Hybrid stepper rotor, one sheet. Each rotor has two stacks of 27 sheets, 13.5 mm long, with a magnet ring of 32 mm outside diameter between them. With 54 sheets a rotor, we need 162,000 a year.

The rotor has 50 teeth and runs in a stator bore of 34.16 mm with 0.08 mm of air all round. The teeth of one stack must stand half a pitch off those of the other. Both stacks sit on the same straight 3 mm key, whose top is 6.2 mm from the axis, and we want a single sheet for both. The shaft's seat is 10.01 mm and the stacks must be tight on it. Holding torque is 0.8 N m, top speed 1,800 rpm. A sheet laid wrong side up has to show before the stack is bonded.

Turning one stack over does the trick. If the teeth stand a quarter pitch, 1.8°, to one side of the keyway, a turned stack has them a quarter pitch to the other side, and together that makes the half pitch.

At 1,800 rpm 30 × 50 = 1,500 rotor teeth pass a stator tooth each second and the flux changes as fast, so I want thin electrical steel: M400-50A, 0.5 mm, which also makes 27 sheets exactly 13.5 mm. The number pays for a press tool.

The outside is 34 mm, ground after bonding. Round grooves of 1.4 mm leave teeth 0.74 mm wide, about a third of their pitch. The grooves end at radius 16.25, just outside the magnet. The bore is 10.00 mm, a press of 0.01. The keyway is 3.02 mm wide and clears the key's top by 0.2.

Two 2 mm holes lie at 45° to the keyway. On a turned sheet they no longer line up.

The model, in CadQuery:

```python
"""Rotor lamination."""

import cadquery as cq

SLIP = 0.02  # play of the key, added to the keyway's width
DIAGONAL = 45
SHEET_T = 0.5
ROTOR_D = 34
ROTOR_TEETH = 50
GROOVE_D = 1.4
GROOVE_SINK = 0.05
PUNCH_R = 0.3
TOOTH_PITCH = 360 / ROTOR_TEETH
MARK_D = 2
MARK_R = 10
ROTOR_SEAT_D = 10
KEY_B = 3
KEY_IN_SHAFT = 1.8
KEY_IN_HUB = 1.4
KEY_FLOOR = ROTOR_SEAT_D / 2 - KEY_IN_SHAFT

keyway = (
    cq.Workplane("XY", origin=(KEY_FLOOR, 0, 0))
    .box(KEY_IN_SHAFT + KEY_IN_HUB, KEY_B + SLIP, SHEET_T, centered=(False, True, False))
    .edges("|Z")
    .fillet(PUNCH_R)
)

lamination = (
    cq.Workplane("XY")
    .circle(ROTOR_D / 2)
    .circle(ROTOR_SEAT_D / 2)
    .extrude(SHEET_T)
    .cut(keyway)
    .faces(">Z")
    .workplane(origin=(0, 0, 0))
    .polarArray(ROTOR_D / 2 - GROOVE_SINK, TOOTH_PITCH / 4, 360, ROTOR_TEETH)
    .hole(GROOVE_D)
    .polarArray(MARK_R, DIAGONAL, 360, 2)
    .hole(MARK_D)
)

result = lamination
```
